A mower's blade belt is tightened by an idler that moves along a slot in the deck plate, and this piece carries the idler and moves with it; 600 are needed a year. With the idler's M10 carriage bolt as datum, the bolt comes up through the plate with a 10 mm square neck that stands 3.3 mm above it, travel is 15 mm back and 30 mm forward, and the slot reaches 5 mm past the bolt at each end of travel. An M6 jack screw pushes forward from behind, 20 mm above the plate, with up to 500 N, and grass must not come up through the slot.

The piece is an L of 6.35 mm S235 plate, laser-cut with one fold. The base slides on the deck, and the upright lip at the rear takes the jack screw.

At either end of travel the slot reaches 50 mm from the bolt. The base reaches 64 mm ahead, and behind it lies flat for almost 50 mm, up to its bend, so the slot stays covered. It is 32 mm wide over a slot of about 10 mm. Its length also steadies the idler against tipping.

A 10.5 mm square hole takes the bolt's neck. The bolt then travels with the slide and can't turn while its nut is tightened from above.

The lip is 32 mm high, 12 mm above the screw. The screw acts 13.7 mm above the base: 500 N x 13.7 mm = 6.8 N m, or 32 MPa.

The model, in FreeCAD:

```python
"""Jockey slide."""

import math
import FreeCAD as App
import Part
from FreeCAD import Vector

T_HEAVY = 6.35
SQUARE_HOLE = 10.5
JOCKEY_SLIDE = (128, 32)
JACK_H = 32
JACK_LIP_R = 8


def make_jockey_slide():
    """About the belt idler's bolt; it covers the slot in the deck at every setting, and the jack screw bears on its lip."""
    half = JOCKEY_SLIDE[0] / 2
    y = -JOCKEY_SLIDE[1] / 2
    inner = JACK_LIP_R
    outer = JACK_LIP_R + T_HEAVY

    # Both faces of the bend share one centre
    cx = -half + outer
    cz = outer
    d = math.sqrt(0.5)

    p1 = Vector(-half, y, JACK_H)
    p2 = Vector(-half, y, cz)
    p3 = Vector(cx, y, 0)
    p4 = Vector(half, y, 0)
    p5 = Vector(half, y, T_HEAVY)
    p6 = Vector(cx, y, T_HEAVY)
    p7 = Vector(-half + T_HEAVY, y, cz)
    p8 = Vector(-half + T_HEAVY, y, JACK_H)
    outer_mid = Vector(cx - outer * d, y, cz - outer * d)
    inner_mid = Vector(cx - inner * d, y, cz - inner * d)

    section = Part.Wire([
        Part.LineSegment(p1, p2).toShape(),
        Part.Arc(p2, outer_mid, p3).toShape(),
        Part.LineSegment(p3, p4).toShape(),
        Part.LineSegment(p4, p5).toShape(),
        Part.LineSegment(p5, p6).toShape(),
        Part.Arc(p6, inner_mid, p7).toShape(),
        Part.LineSegment(p7, p8).toShape(),
        Part.LineSegment(p8, p1).toShape(),
    ])
    slide = Part.Face(section).extrude(Vector(0, JOCKEY_SLIDE[1], 0))

    hole = Part.makeBox(SQUARE_HOLE, SQUARE_HOLE, T_HEAVY + 2,
                        Vector(-SQUARE_HOLE / 2, -SQUARE_HOLE / 2, -1))
    return slide.cut(hole)


result = make_jockey_slide()
Part.show(result)
```
